- Carries a small trip solenoid in a breaker and closes its magnetic circuit.
- Datum: plastic mounting floor z 0, coil axis x 0, outer face of the plunger end y 0 (mm).
- Coil axis: 8.5 above the floor, parallel to it.
- Bobbin: 20.8 long, flanges 11.5 in diameter.
- Plunger: 5 mm soft steel, slides through the end at y 0.
- Fixed pole: 5 mm soft steel, with a 3 mm tenon to rivet at the other end.
- Screw: 2.2 mm, at x −12.2, y 8.
- Neighbours stand at x 6.7 (a rib on the floor) and, near the pole end, at x −6.7 (the coil's terminals). Beyond the screw a wall rises from the floor at x −14.9.
- Dry, indoors; 50,000 a year.

The flux through the 5 mm plunger must return outside the coil. The plunger's section is 19.6 mm², so the frame is a strip of 13 × 1.5 mm, 19.5 mm². It also fits between the neighbours at ±6.7 mm, and the rib then keeps it from turning on its one screw.

Mild steel DC01 is magnetically soft enough for a single pulse, and it folds easily. The part is stamped and bent to a U, 24 mm long outside, which leaves 21 mm for the bobbin. The inside bend radius is 1 mm. Zinc plating stops rust.

One leg has a 5.4 mm hole, so the plunger passes with 0.2 mm all round. A larger gap would cost pull. The other has a 3.1 mm hole for the pole's tenon.

A lug on one side reaches the screw. Its slot is open at the end.

The part in build123d (millimetres):

```python
"""Coil frame."""

from build123d import *

TRAY = 60
STEEL_T = 1.5
STEEL_R = 1
TENON_D = 3
COIL_X, COIL_Y, COIL_Z, COIL_L, COIL_SCREW = 35, 72, 68.5, 24, (22.8, 80)
PLUNGER_D = 5
CUT = Mode.SUBTRACT


def outline(*corners):
    """A face from its corners; a third number rounds that corner."""
    with BuildSketch() as sketch:
        Polygon(*[c[:2] for c in corners], align=None)
        for x, y, r in [c for c in corners if len(c) == 3 and c[2]]:
            fillet(sketch.vertices().sort_by_distance((x, y, 0))[0], r)
    return sketch.face()


def rect(x0, x1, y0, y1, r=0):
    (x0, x1), (y0, y1) = sorted((x0, x1)), sorted((y0, y1))
    return outline((x0, y0, r), (x1, y0, r), (x1, y1, r), (x0, y1, r))


def tile(x, y, w, h, r=0):
    return rect(x - w / 2, x + w / 2, y - h / 2, y + h / 2, r)


def disc(x, y, d):
    return Face(Wire.make_circle(d / 2)).moved(Pos(x, y))


def merged(faces, less=()):
    with BuildSketch() as sketch:
        add(faces)
        for face in less:
            add(face, mode=CUT)
    return sketch.faces()


def straight(faces, a, b, mode=Mode.ADD, plane=Plane.XY):
    """Extrudes faces of a plane from a to b along its normal."""
    return extrude([plane.offset(a).location * face for face in faces], amount=b - a, dir=plane.z_dir, mode=mode)


def bent(points, t, r):
    """The section of sheet that is bent along a centre line."""
    with BuildSketch() as section:
        with BuildLine():
            FilletPolyline(*points, radius=r + t / 2)
        trace(line_width=t)
    return section.faces()


t, z = STEEL_T / 2, COIL_Z - TRAY
x, y = COIL_SCREW[0] - COIL_X, COIL_SCREW[1] - COIL_Y
with BuildPart() as frame:
    with BuildSketch(Plane.YZ):
        add(bent([(t, z + 6), (t, t), (COIL_L - t, t), (COIL_L - t, z + 6)], STEEL_T, STEEL_R))
    extrude(amount=6.5, both=True)
    straight(merged([rect(x - 2.3, 0, y - 3.5, y + 3.5, 0.8)], [disc(x, y, 2.4), tile(x - 2, y, 4, 2.4)]), 0, STEEL_T)
    straight([disc(0, z, PLUNGER_D + 0.4)], -STEEL_T, 0, CUT, Plane.XZ)
    straight([disc(0, z, TENON_D + 0.1)], -COIL_L, 0, CUT, Plane.XZ)

result = frame.part
```
